- Friction face in a robot hand's clamped wrist joint, between the hand's turning tongue and the head of the pivot screw.
- It must stay still in the fork while the tongue turns 20° each way, or the drag will unscrew the pivot.
- Datum: pivot axis; x toward the forearm, mm. The screw is M5, with a head of 8.5 diameter.
- Clamp 3.5 kN; friction 0.15.
- 0.7 of height is free between the tongue and the fork's upper lug. The fork is 12 wide.
- The fork's root has a slot 8.00 wide and 1.5 high, from x 7.5 to a wall at x 12.
- It goes in from the side, then back into the slot.
- Dry indoors, set by hand between jobs; 20 a year.

Drag comes first: 3500 N × 0.15 × 3.60 mm mean radius is 1.9 N m, and the washer has to pass this to the fork. So I give a 12 mm ring a tab, 7.94 mm wide, that reaches into the slot to x 11.8. The 0.06 mm of play keeps the washer from rocking much when the wrist is reversed.

The force on the tab, 9.4 mm from the pivot, is 201 N. On 3.8 × 0.5 mm of flank that is 106 MPa, and the tab bends with about 115 MPa nominal at its root. Radii of 5 mm ease the root and end before the slot begins. Chamfers of 0.5 mm help the tab in.

A sharp-edged bore would foul the fillet under the screw's head: on an M5 cap screw that can reach 5.7 mm diameter, and the bore is 5.1, so the head would ride on the edge and not lie flat. So the bore has a 0.3 mm chamfer on one face, which opens it to 5.7 there. That face goes toward the head; take care, as the tab fits its slot either way up. Under the screw's head the clamp then presses 112 MPa. Hard-rolled phosphor bronze strip, 0.5 mm thick, bears all this and slides well on aluminium. Its rolled faces stay as they are; bore, chamfer and tab are milled in one set-up, so that they line up.

The model, in FreeCAD:

```python
"""Wrist tab washer. Its tab holds it still in the clevis: the tongue slides under it, and cannot turn the screw whose head bears on it."""

import math

import FreeCAD as App
import Part
from FreeCAD import Vector

WASHER_T = 0.5
PIVOT_HOLE = 5.1
HEAD_CHAMFER = 0.3  # clears the fillet under the screw's head, which can reach 5.7 in diameter
LUG_W = 12
TAB_W, TAB_PLAY, TAB_GAP, TAB_LEAD_IN, TAB_R = 8, 0.06, 0.2, 0.5, 5  # the tab that keys this washer to the clevis, and ends just short of the wall at x 12
COLLAR_X = 12


def flip(p):
    """The point across the tab's centreline."""
    return Vector(p.x, -p.y, p.z)


ring_r = LUG_W / 2
tab_y = (TAB_W - TAB_PLAY) / 2
tab_x = COLLAR_X - TAB_GAP

# the root fillet touches the ring's rim and the tab's side
reach = ring_r + TAB_R
center = Vector(math.sqrt(reach**2 - (tab_y + TAB_R)**2), tab_y + TAB_R, 0)
root_start = center * (ring_r / reach)
root_end = Vector(center.x, tab_y, 0)
toward_mid = Vector(0, -1, 0) - center * (1 / reach)
root_mid = center + toward_mid * (TAB_R / toward_mid.Length)

tips = [Vector(tab_x - TAB_LEAD_IN, tab_y, 0), Vector(tab_x, tab_y - TAB_LEAD_IN, 0)]
tab = Part.makePolygon([root_end, tips[0], tips[1], flip(tips[1]), flip(tips[0]), flip(root_end)])
plan = Part.Wire([
    Part.Arc(root_start, root_mid, root_end).toShape(),
    *tab.Edges,
    Part.Arc(flip(root_end), flip(root_mid), flip(root_start)).toShape(),
    Part.Arc(flip(root_start), Vector(-ring_r, 0, 0), root_start).toShape(),
])

ring = Part.Face(plan).extrude(Vector(0, 0, WASHER_T))
ring = ring.cut(Part.makeCylinder(PIVOT_HOLE / 2, WASHER_T + 2, Vector(0, 0, -1)))
rims = [
    e for e in ring.Edges
    if isinstance(e.Curve, Part.Circle)
    and abs(e.Curve.Radius - PIVOT_HOLE / 2) < 1e-4
    and abs(e.CenterOfMass.z - WASHER_T) < 1e-4
]
ring = ring.makeChamfer(HEAD_CHAMFER, rims)  # the bore's rim on the upper face, which goes toward the head

result = ring
Part.show(result)
```
